Right behind the torch, a welding robot's last axis turns in a pair of angular-contact bearings, 60 x 78 x 10 each. A cap has to keep them in and hold a 65 x 78 x 6 lip seal that runs on the tool flange's hub.

The wrist casting has a recess for it, 102.4 across and 8 deep. Call the floor zero, outward positive. Six M4 threads, 10 deep, lie on a 90 circle, starting at 0°. The 78 bore behind the floor holds the bearings, whose outer ring ends at −2 with a shim on it, 0.5 nominal and chosen at assembly so that the cap bears on it just before the floor. The flange, 76 across, turns past at 10, at up to 743°/s. A 4 mm gauge blade in the flange's rim, at 90°, must find the axis's zero on the cap.

The load is 10 kg, 112 mm in front of the bearings. Spatter lands here. Yearly need: 1,500.

The cap is turned from 6061 because it only clamps and never rubs, and weight at the end of the arm loads every joint behind it. A 98 N pull over six M4 screws is 16 N each, and the load's 11 N m of tilt adds at most 4 × 11 / (6 × 0.09) = 81 N.

Its 77.96 spigot goes 1.5 into the bearing bore, meets the shim and clamps the outer rings. It also centres the seal, which sits in a 78 seat, 6 deep, on a lip with a 72 bore.

The body is 102 across and 8 thick, so it fills the recess flush and leaves 2 to the turning flange. The flange passes 3.5 inside the screw heads; they still sink 4 deep, so that nothing stands proud beside it for spatter to build up on. A notch 4 wide and 2 deep, milled at 90°, takes the gauge blade; it stops 1 short of the seal's seat. Only the cap's front is painted, with the seal's seat, the screw seats and the notch masked: the spigot has just 0.02 of play a side, which a coat of paint would use up.

The model, in CadQuery:

```python
"""J6 bearing cap."""

import cadquery as cq

LEAD = 0.5  # lead-in chamfer
PLAY = 0.04
CLEAR = {3: 3.4, 4: 4.5, 5: 5.5, 6: 6.6, 8: 9, 10: 11, 12: 13.5, 16: 18}  # ISO 273, medium; M16 is 0.5 wider
NOTCH_W, NOTCH_H = 4, 2  # at an axis's zero, a gauge blade lies in a notch of each link, or a gauge pin in a hole of each
SHIM_T = 0.5
HEAD_SPLIT = 72
HEAD_FRONT = 104
J6_CAP_D = 102
J6_CAP_T = 8
J6_CAP_PCD = 90
B71812 = (60, 78, 10)

HEAD_L = HEAD_FRONT - HEAD_SPLIT
HEAD_STACK = 2 + 2 * B71812[2] + SHIM_T
CAP_SPIGOT = HEAD_STACK - HEAD_L + J6_CAP_T

spigot_r = (B71812[1] - PLAY) / 2
cap_r = J6_CAP_D / 2

# Half section (radius, z), with its chamfers
profile = [
    (72 / 2, CAP_SPIGOT),
    (spigot_r - 0.3, CAP_SPIGOT),
    (spigot_r, CAP_SPIGOT + 0.3),
    (spigot_r, 0),
    (cap_r - LEAD, 0),
    (cap_r, LEAD),
    (cap_r, J6_CAP_T - LEAD),
    (cap_r - LEAD, J6_CAP_T),
    (78 / 2 + LEAD, J6_CAP_T),
    (78 / 2, J6_CAP_T - LEAD),
    (78 / 2, 2),
    (72 / 2, 2),
]

front = cq.Workplane("XY", origin=(0, 0, J6_CAP_T))

result = (
    cq.Workplane("XZ")
    .polyline(profile)
    .close()
    .revolve(360, (0, 0, 0), (0, 1, 0))
    # Counterbored screw holes
    .copyWorkplane(front)
    .polarArray(J6_CAP_PCD / 2, 0, 360, 6)
    .cboreHole(CLEAR[4], 8, 4)
    # Zero notch, with round ends about y = 42 and y = 54
    .copyWorkplane(front)
    .center(0, (42 + 54) / 2)
    .slot2D(54 - 42 + NOTCH_W, NOTCH_W, 90)
    .cutBlind(-NOTCH_H)
)
```
